- Carries the turning head of an engine stand above its base.
- Datum: middle of the foot, which is welded to a level surface.
- On top: a sleeve 70 mm across and 125 long, welded on. Its middle is 67 mm behind the datum and 578 up, and its axis falls 2 degrees to the rear.
- Bolt heads on the turning head sweep a disc of 125 mm radius round that axis. Their backs reach 10 mm behind the datum at axis height, and 6 mm at the bottom of the disc.
- A brace is welded to the front face, between 116 and 211 mm up.
- The sleeve's lock pin, 12 mm thick, passes through a 13.5 mm hole in the sleeve's underside, 80 mm behind the datum, and reaches 10 mm into the post. It hangs on a 1.2 mm wire that needs an anchorage near the top.
- Load: 4,400 N down, 293 mm ahead of the datum.
- Needed: 3,000 a year.

An upright tube would stand in the path of the bolt heads, so the post leans back 6.5 degrees. That leaves about 8 mm beside them and brings the top under the sleeve's middle.

The load bends it fore and aft, so I take 50 × 75 × 3 mm box tube in S355 with the long side that way. Just below the sleeve the lever is 355 mm: 4,400 × 355 / 14,100 = 111 MPa. The stress peaks locally where the brace's tip meets the wall, which a proof load must check.

The tube is sawn at two mitres, 6.5 degrees at the foot and 4.5 at the top. A round seat of 35 mm radius, 9 mm deep, is milled across the top to locate the sleeve for welding. A 3 mm hole, 30 mm below the top, takes the wire. The tube is vented by the pin's hole in the sleeve.

The part in CadQuery (millimetres):

```python
"""Post. Its origin is the middle of the foot; z runs up the leaning tube, and y to the rear.

BASE_Z, DECK_Z, POST_Y, HEAD_Y and HEAD_Z count from the floor under the stand's rear axle.
"""

from math import cos, radians, sin, tan
import cadquery as cq

TUBE_W, TUBE_H, TUBE_R = 50, 75, 5
TUBE_WALL = 3
T = 5  # plate under the foot
WHEEL_D = 76
AXLE_DROP = 68
BASE_Z = WHEEL_D / 2 + AXLE_DROP
DECK_Z = BASE_Z + TUBE_H + T
POST_Y, POST_LEAN = -21, 6.5
WIRE_HOLE, WIRE_DOWN = 3, 30  # takes the lock pin's wire
HEAD_Y, HEAD_Z, HEAD_TILT = -34, 767, 2
SPINDLE_L = 190
SLEEVE_D = 70
NOTCH_DEPTH = 9

# The sleeve's place and tilt in the post's own frame
LEAN = radians(POST_LEAN)
TILT = radians(POST_LEAN - HEAD_TILT)
SLEEVE_Y = (HEAD_Y - POST_Y) * cos(LEAN) - (HEAD_Z - DECK_Z) * sin(LEAN)
SLEEVE_Z = (HEAD_Y - POST_Y) * sin(LEAN) + (HEAD_Z - DECK_Z) * cos(LEAN)
POST_L = SLEEVE_Z - SLEEVE_Y * tan(TILT) + (NOTCH_DEPTH - SLEEVE_D / 2) / cos(TILT)


def box_section():
    outer = cq.Sketch().rect(TUBE_W, TUBE_H).vertices().fillet(TUBE_R)
    inner = (
        cq.Sketch()
        .rect(TUBE_W - 2 * TUBE_WALL, TUBE_H - 2 * TUBE_WALL)
        .vertices()
        .fillet(TUBE_R - TUBE_WALL)
    )
    return outer, inner


outer, inner = box_section()
length = POST_L + 2 * TUBE_H
tube = cq.Workplane("XY", origin=(0, 0, -TUBE_H)).placeSketch(outer).extrude(length)
bore = cq.Workplane("XY", origin=(0, 0, -TUBE_H)).placeSketch(inner).extrude(length)

# Side view of the post, with its two sloping ends
side = (
    cq.Workplane("YZ")
    .polyline(
        [
            (-TUBE_H, -TUBE_H * tan(LEAN)),
            (TUBE_H, TUBE_H * tan(LEAN)),
            (TUBE_H, POST_L + TUBE_H * tan(TILT)),
            (-TUBE_H, POST_L - TUBE_H * tan(TILT)),
        ]
    )
    .close()
    .extrude(TUBE_W, both=True)
)

sleeve = (
    cq.Workplane(
        cq.Plane(
            origin=(0, SLEEVE_Y, SLEEVE_Z),
            xDir=(1, 0, 0),
            normal=(0, cos(TILT), sin(TILT)),
        )
    )
    .circle(SLEEVE_D / 2)
    .extrude(SPINDLE_L)
)

wire_hole = (
    cq.Workplane("YZ", origin=(0, 0, POST_L - WIRE_DOWN))
    .circle(WIRE_HOLE / 2)
    .extrude(TUBE_W, both=True)
)

post = tube.cut(bore).intersect(side).cut(sleeve).cut(wire_hole)

result = post
```
